Please design the trigger of a caulking gun. All positions are from its pivot, a 5 mm rivet, with the trigger at rest.

It swings in a handle channel 19.3 mm wide inside. The inside of the channel's back is 16.3 mm behind the pivot, measured square to it, and leans 8° with its foot rearward; its inside corners have a 2.25 mm radius. A 5 mm drive pin crosses the trigger 5.6 mm behind and 13.2 mm above the pivot and must move 11.4 mm forward. It pushes a plate foot 12 mm wide that hangs inside the trigger. A 1.2 mm blade lies on the near side and a 1.2 mm pin head on the far side. The pin narrows to a 4 mm tail, which is set through the near cheek and the blade. A spring coil, 10.4 mm across and 9 mm wide, surrounds the pivot, and one leg needs a surface to push the trigger open.

Fingers pull with 150 N, about 85 mm down the trigger's length. There, the reach from the back's outside (1.5 mm steel) must stay under 100 mm. The trigger provides its own stops both ways. 300,000 a year, painted.

The foot and spring have to sit inside and the blade outside, so the trigger is a channel with its web to the front. It is pressed from 1.5 mm S355 and trimmed. At 16.1 mm wide, with blade and pin head it makes 18.5 mm and leaves 0.4 mm a side before paint. The 13.1 mm between the cheeks clears the foot.

Moving the pin 11.4 mm takes a 47° swing. The trigger hangs 35° forward at rest, which puts the reach at 88 mm where the fingers pull. The stops are flats on the cheeks: heels above the pivot meet the handle's back when open, lugs below it when closed. They land where the back begins to curve into its walls.

The trigger reaches 101 mm from the pivot along its length, and its end flares forward to keep the fingers on. Corners of 4 mm suit both the hand and the press, and a shallow rib stiffens the web. The web stops short of the pivot, which opens the top for the plate's foot.

CAD program (FreeCAD, mm):

```python
"""Trigger, drawn hanging straight down from its pivot, which is the origin: x rearward, z up. At rest it is swung TRIGGER_OPEN degrees forward.

BACK_X, PIVOT_X and PIVOT_Z are places in the handle, measured from where the rod's axis meets the back of the barrel.
"""

import FreeCAD as App
import Part
from FreeCAD import Vector
from math import cos, radians, sin, sqrt, tan

RIVET_PLAY = 0.3  # of the drive pin's tail in the near cheek, before coating
HANDLE_W, HANDLE_T, HANDLE_BEND = 22.3, 1.5, 2.25
BACK_X = 41.5
BACK_LEAN = 8
PIVOT_X, PIVOT_Z = 27, -25
PIVOT_D = 5
TRIGGER_OPEN = 35
SQUEEZE = 47  # until its lugs meet the grip's back, with the finger face still about 8 ahead of the grip
TRIGGER_T, TRIGGER_CORNER, SIDE_PLAY = 1.5, 4, 0.4  # the play is before coating, which leaves 0.25 a side
TRIGGER_L, TRIGGER_FRONT, TRIGGER_REAR = 101, 16, 1.5
FLARE_Z, FLARE_R, FLARE_ARC = -90, 50, 22
TRIGGER_TOE, WAIST = (TRIGGER_REAR, -94, 21), (TRIGGER_REAR, -25, 40)  # x, z, radius
TRIGGER_RIB_Z, TRIGGER_RIB_R, TRIGGER_RIB_H, TRIGGER_RIB_BLEND = (-35, -82), 4.5, 1.1, 3
LUG_ROOT, CREST, NOTCH = (5.5, -14, 3), (-9, 18, 6), (-11, -4, 8)  # x, z, radius; the web ends at the notch
HEEL_UP, LUG_UP, STOP_L, PIVOT_PLAY = 12, -16, 7, 0.25  # the open and the closed stop, along the handle's back from the pivot
PIN_X, PIN_Z = -3, 14  # the drive pin is a shouldered rivet, which also fastens the blade
PIN_D = 5
PIN_TAIL_D = 4
PIN_PLAY = 0.2  # of its shank in the far cheek, which the coat takes up
BLADE_T = 1.2


def turned(point, angle):
    """A point of the side view, turned anticlockwise about the origin."""
    a = radians(angle)
    return point[0] * cos(a) - point[1] * sin(a), point[0] * sin(a) + point[1] * cos(a)


def ahead_of_back(x, z):
    """How far a point of the side view lies ahead of the handle's back."""
    return -turned((x - BACK_X, z), -BACK_LEAN)[0]


def stop_face(squeeze, up):
    """The ends of a flat on the trigger's cheeks that lies on the handle's back at this angle of the trigger."""
    return [(*turned((PIVOT_AHEAD - STOP_AHEAD, up + end), TRIGGER_OPEN + BACK_LEAN - squeeze), 1.5) for end in (-STOP_L / 2, STOP_L / 2)]


HANDLE_IN = HANDLE_W - 2 * HANDLE_T
HANDLE_CORNER = HANDLE_BEND + HANDLE_T
TRIGGER_W = HANDLE_IN - 2 * (BLADE_T + SIDE_PLAY)
PIN_SET_D = PIN_TAIL_D + RIVET_PLAY  # setting swells the tail until it fills the near cheek and the blade
PIVOT_AHEAD = ahead_of_back(PIVOT_X, PIVOT_Z)
STOP_AHEAD = HANDLE_CORNER - sqrt(HANDLE_BEND**2 - (TRIGGER_W / 2 - HANDLE_W / 2 + HANDLE_CORNER) ** 2)
HEEL, LUG = stop_face(0, HEEL_UP), stop_face(SQUEEZE, LUG_UP)
CHEEK_HOLES = {side: [(0, 0, PIVOT_D + PIVOT_PLAY), (PIN_X, PIN_Z, d)] for side, d in ((-1, PIN_SET_D), (1, PIN_D + PIN_PLAY))}


def outline(points):
    """A face through corner points; a third number rounds that corner."""
    corners = [Vector(p[0], 0, p[1]) for p in points]
    edges, ends = [], []
    for i, point in enumerate(points):
        corner = corners[i]
        start = end = corner
        if len(point) > 2:
            radius = point[2]
            back = (corners[i - 1] - corner).normalize()
            on = (corners[(i + 1) % len(corners)] - corner).normalize()
            half = back.getAngle(on) / 2
            start, end = corner + back * (radius / tan(half)), corner + on * (radius / tan(half))
            middle = corner + (back + on).normalize() * (radius / sin(half) - radius)
            edges.append(Part.Arc(start, middle, end).toShape())
        ends.append((start, end))
    for i in range(len(ends)):
        edges.append(Part.makeLine(ends[i - 1][1], ends[i][0]))
    return Part.Face(Part.Wire(Part.sortEdges(edges)[0]))


def extrude_both(face, distance):
    """A face of the side view, extruded this far to each side."""
    return face.translated(Vector(0, -distance, 0)).extrude(Vector(0, 2 * distance, 0))


def trigger_body(depth=0.0):
    """The solid that the trigger's outside (depth 0) or inside (depth TRIGGER_T) encloses, before it is trimmed."""
    front, top, rear = depth - TRIGGER_FRONT, 2 * PIN_Z, 2 * TRIGGER_FRONT
    flare_r, flare_arc = FLARE_R + depth, radians(FLARE_ARC)
    flare_start, flare_middle, flare_end = (
        Vector(front + flare_r * (cos(a) - 1), 0, FLARE_Z - flare_r * sin(a)) for a in (0, flare_arc / 2, flare_arc)
    )
    flare = Part.Arc(flare_start, flare_middle, flare_end).toShape()
    rest = Part.makePolygon([flare_end, Vector(rear, 0, flare_end.z), Vector(rear, 0, top), Vector(front, 0, top), flare_start])
    body = extrude_both(Part.Face(Part.Wire([flare, *rest.Edges])), TRIGGER_W / 2 - depth)
    corners = [e for e in body.Edges if e.CenterOfMass.x < front + 0.1 and abs(e.CenterOfMass.y) > 1]
    body = body.makeFillet(TRIGGER_CORNER - depth, corners)

    r, x = TRIGGER_RIB_R - depth, TRIGGER_RIB_R - TRIGGER_RIB_H - TRIGGER_FRONT
    rib_top, rib_bottom = TRIGGER_RIB_Z
    tip, shoulder = Vector(x, 0, rib_top + r), Vector(x + r, 0, rib_top)
    foot, tail = Vector(x + r, 0, rib_bottom), Vector(x, 0, rib_bottom - r)
    profile = Part.Wire([
        Part.Arc(tip, Vector(x + r * sqrt(0.5), 0, rib_top + r * sqrt(0.5)), shoulder).toShape(),
        Part.makeLine(shoulder, foot),
        Part.Arc(foot, Vector(x + r * sqrt(0.5), 0, rib_bottom - r * sqrt(0.5)), tail).toShape(),
        Part.makeLine(tail, tip),
    ])
    rib = Part.Face(profile).revolve(Vector(x, 0, 0), Vector(0, 0, 1), 360)
    body = body.fuse(rib)
    web = min((f for f in body.Faces if isinstance(f.Surface, Part.Plane)), key=lambda f: f.CenterOfMass.x)
    rib_edge = min(web.Wires, key=lambda w: w.BoundBox.DiagonalLength)
    return body.makeFillet(TRIGGER_RIB_BLEND + depth, rib_edge.Edges)


ahead = -TRIGGER_FRONT - 2 * TRIGGER_CORNER
cheek = [(ahead, NOTCH[1]), (ahead, -TRIGGER_L - 1), (-TRIGGER_FRONT, -TRIGGER_L), TRIGGER_TOE, WAIST, LUG_ROOT, *LUG, *HEEL, CREST, NOTCH]
trigger = trigger_body().cut(trigger_body(TRIGGER_T)).common(extrude_both(outline(cheek), TRIGGER_W))
for side, holes in CHEEK_HOLES.items():
    for x, z, d in holes:
        hole = Part.makeCylinder(d / 2, 2 * TRIGGER_T, Vector(x, side * TRIGGER_W / 2, z), Vector(0, -side, 0))
        trigger = trigger.cut(hole)

result = trigger
Part.show(result)
```
